- Closes the gap between a pool cleaner's removable suction pipe and the barrel round it, and stops the pipe from rattling.
- It lives in a groove of the pipe. Datum: the groove's lower end.
- Groove: floor 45.7 across, 14 long, side walls 48 across. From 1.5 to 12.5 the floor is hollowed 0.6 deeper.
- Barrel: bore 48.9 at the lower end, 49.1 at the upper.
- The pipe slides in downward, and the owner draws it out again by hand, so friction must be low.
- Other bearings carry the pipe's side loads. Pressure difference is at most 0.4 bar, and small leaks do no harm.
- Fitted by hand over the pipe's lower end, which is 48 across.
- Always wet with chlorinated water; one per cleaner, 30,000 a year.

A solid soft sleeve would seal, but would grip the barrel over its whole length. This band touches on only two beads, each 0.45 proud of the bore, at 3.5 and 9.5 from the lower end. Between the groove's ledges the 1.3 mm band can bend into the hollow, so the beads yield rather than jam, and a hand can still draw the pipe.

Each bead has a 2 mm ramp on its lower side, which enters the barrel first. The band's lower edge is eased by 0.3 for the same reason.

TPU stretches the 5% needed to pass the pipe's end, then closes on the groove. It must be a polyether grade, since polyester grades break down in constant water.

For the injection mould, the parting lies at the upper end, away from the beads, so no flash crosses a sealing line. The beads are low and soft enough to strip out of the tool.

The model, in CadQuery:

```python
"""Compression ring. A soft band in the outer pipe's groove. Its two beads shut the barrel round the pipe, and keep the pipe from rattling.

Z runs up the pipe from the pipe's lower end; the groove's lower end, the brief's datum, is at Z = 112.5."""

from math import radians, tan
import cadquery as cq

PLAY = 0.3
BARREL_BORE, BEARING_U = 48.4, 140  # the barrel's narrowest place is the outer pipe's lower bearing
INLET_FLANGE_T = 3.5
DIAPHRAGM_U = 48
CORE_DRAFT = 0.55
PIPE_WALL = 2.2
CHAMBER_D = 43.5
BUSH_U, BUSH_LENGTH, BUSH_BEADS, BUSH_SQUEEZE = 164, 14, (3.5, 9.5), 0.45  # compression ring
PIPE_U = DIAPHRAGM_U + INLET_FLANGE_T


def lean(depth, angle=CORE_DRAFT):
    return depth * tan(radians(angle))


def half_section(points, start=0):
    """The section of a round piece, from radii and heights; start is the height of its own origin."""
    return cq.Workplane("XZ").polyline([(r, z - start) for r, z in points]).close()


def barrel_bore(u):
    return BARREL_BORE / 2 + lean(abs(u - BEARING_U))


def chamber_bore(u):
    return CHAMBER_D / 2 - lean(u - PIPE_U)


def chamber_r(u):
    return chamber_bore(u) + PIPE_WALL


bore, land, end = chamber_r(BUSH_U), BARREL_BORE / 2, BUSH_U + BUSH_LENGTH
crests = [(barrel_bore(BUSH_U + at) + BUSH_SQUEEZE, BUSH_U + at) for at in BUSH_BEADS]
beads = [point for r, u in crests for point in ((land, u - 2), (r, u), (r, u + 0.6), (land, u + 2))]
ring = half_section(
    [(land - PLAY, BUSH_U), *beads, (land, end), (bore, end), (bore, BUSH_U)], PIPE_U
).revolve(360, (0, 0, 0), (0, 1, 0))

result = ring
```
